The front and rear track hubs on one side of a crawler turn together through an open roller chain, ISO 04C (pitch 6.35 mm, plates 6 mm high), of 62 links. The hubs are 120.4 mm apart and run at the same speed. Each carries one of these sprockets on the outermost end of its shaft.

From the chain's middle plane: a fixed bar stands 4.9 mm inboard, and the shaft ends 5.6 mm outboard under an end washer. The shaft is 12 mm, with a 4 × 4 × 10 mm key open to its end.

The chain may carry a whole side's torque, 8 N m and 16 N m at the peak. It runs in water, grit and wash-down. Fitters take the sprocket off whenever a belt is changed, and mustn't lever against the bar. Quantity: 48 a year.

Both sprockets are equal, so the links left over from the straight runs give the teeth: 62 − 2 × 120.4 / 6.35 = 24. On a pitch radius of 24.3 mm, 8 N m pulls 329 N.

It sits in the open, so it is stainless 303, passivated: turned from bar, keyway broached, teeth milled. The rim is 2.8 mm wide and 51.7 mm over its tips.

The hub runs from 4.4 mm inboard, half a millimetre clear of the bar, to 5.6 mm outboard, level with the shaft's end. Inboard it is 20 mm across. Outboard it grows to 40 mm, which still passes 1.1 mm under the chain's plates.

That larger side makes room for two M4 threads on a 26 mm circle, in 7 mm of metal. A puller screws into them and draws the sprocket off a stuck key, with nothing levered against the bar.

The model, in FreeCAD:

```python
"""Link sprocket. z counts outboard from the crawler's middle plane; the chain's middle plane is at z = 159."""

import math
import FreeCAD as App
import Part
from FreeCAD import Vector

Z = Vector(0, 0, 1)
LEAD_IN = 0.5
RUN = 0.04
LENGTH = 400
CHAIN_04C = dict(pitch=6.35, roller=3.3)
TOOTH_W = 2.8
LINK_TEETH = 24
LINK_CHAIN_Y = 159
LINK_HUB_Y = (154.6, 164.6)
SHAFT_D = 12
KEYS = {10: (3, 1.8, 1.4), 12: (4, 2.5, 1.8), 15: (5, 3, 2.3)}  # DIN 6885, by the shaft's diameter: wide, deep in the shaft, deep in the hub


def polar(radius, degrees, x=0, y=0):
    return x + radius * math.cos(math.radians(degrees)), y + radius * math.sin(math.radians(degrees))


def circle_of(pcd, count, z, start=0):
    return [Vector(*polar(pcd / 2, start + 360 * k / count), z) for k in range(count)]


def turned(*corners):
    """A round piece about z; a corner of its half section is (diameter, z) or (diameter, z, chamfer)."""
    points = [Vector(corner[0] / 2, 0, corner[1]) for corner in corners]
    outline = []
    for k, (point, corner) in enumerate(zip(points, corners)):
        beside = (points[k - 1], points[(k + 1) % len(points)])
        outline += [point + (other - point).normalize() * corner[2] for other in beside] if corner[2:] else [point]
    half = Part.Face(Part.makePolygon(outline + outline[:1]))
    return half.revolve(Vector(0, 0, 0), Z, 360)


def key_way(d=SHAFT_D):
    wide, _, deep = KEYS[d]
    return Part.makeBox(d / 2 + deep, wide + RUN, 2 * LENGTH, Vector(0, -(wide + RUN) / 2, -LENGTH))


def pitch_radius(chain, teeth):
    return chain["pitch"] / 2 / math.sin(math.pi / teeth)


def sprocket_tip(chain, teeth):
    return round(2 * pitch_radius(chain, teeth) + chain["pitch"] * (1 - 1.6 / teeth) - chain["roller"] + 0.4, 1)


def sprocket_gaps(sprocket, chain, teeth, z):
    """Cuts roller seats, one on x, through a rim whose middle is at z."""
    seat, lean, radius = chain["roller"] / 2 + 0.07, 62 - 45 / teeth, pitch_radius(chain, teeth)
    low = z - TOOTH_W / 2
    start = polar(seat, 180 - lean, radius)
    end = polar(5, 90 - lean, *start)
    a, b = Vector(*start, low), Vector(*end, low)
    c, d = Vector(end[0], -end[1], low), Vector(start[0], -start[1], low)
    arc = Part.Arc(a, Vector(radius - seat, 0, low), d).toShape()
    gap = Part.Face(Part.Wire([arc] + Part.makePolygon([a, b, c, d]).Edges))
    cutter = gap.extrude(Vector(0, 0, TOOTH_W))
    for k in range(teeth):
        sprocket = sprocket.cut(cutter.rotated(Vector(0, 0, 0), Z, 360 * k / teeth))
    return sprocket


def small_sprocket(chain, teeth, middle, hub_d, hub, bore_d=SHAFT_D):
    """hub_d is the hub's diameter outside the teeth; inside them it is 20."""
    tip = sprocket_tip(chain, teeth)
    low, high = middle - TOOTH_W / 2, middle + TOOTH_W / 2
    sprocket = turned(
        (bore_d, hub[0], LEAD_IN),
        (20, hub[0], 0.5),
        (20, low),
        (tip, low),
        (tip, high),
        (hub_d, high),
        (hub_d, hub[1], 0.5),
        (bore_d, hub[1], LEAD_IN),
    )
    return sprocket_gaps(sprocket, chain, teeth, middle)


sprocket = small_sprocket(CHAIN_04C, LINK_TEETH, LINK_CHAIN_Y, 40, LINK_HUB_Y)
sprocket = sprocket.cut(key_way())
for point in circle_of(26, 2, LINK_HUB_Y[0], 135):  # for a puller
    sprocket = sprocket.cut(Part.makeCylinder(4 / 2, LINK_HUB_Y[1] - LINK_HUB_Y[0], point))

result = sprocket
Part.show(result)
```
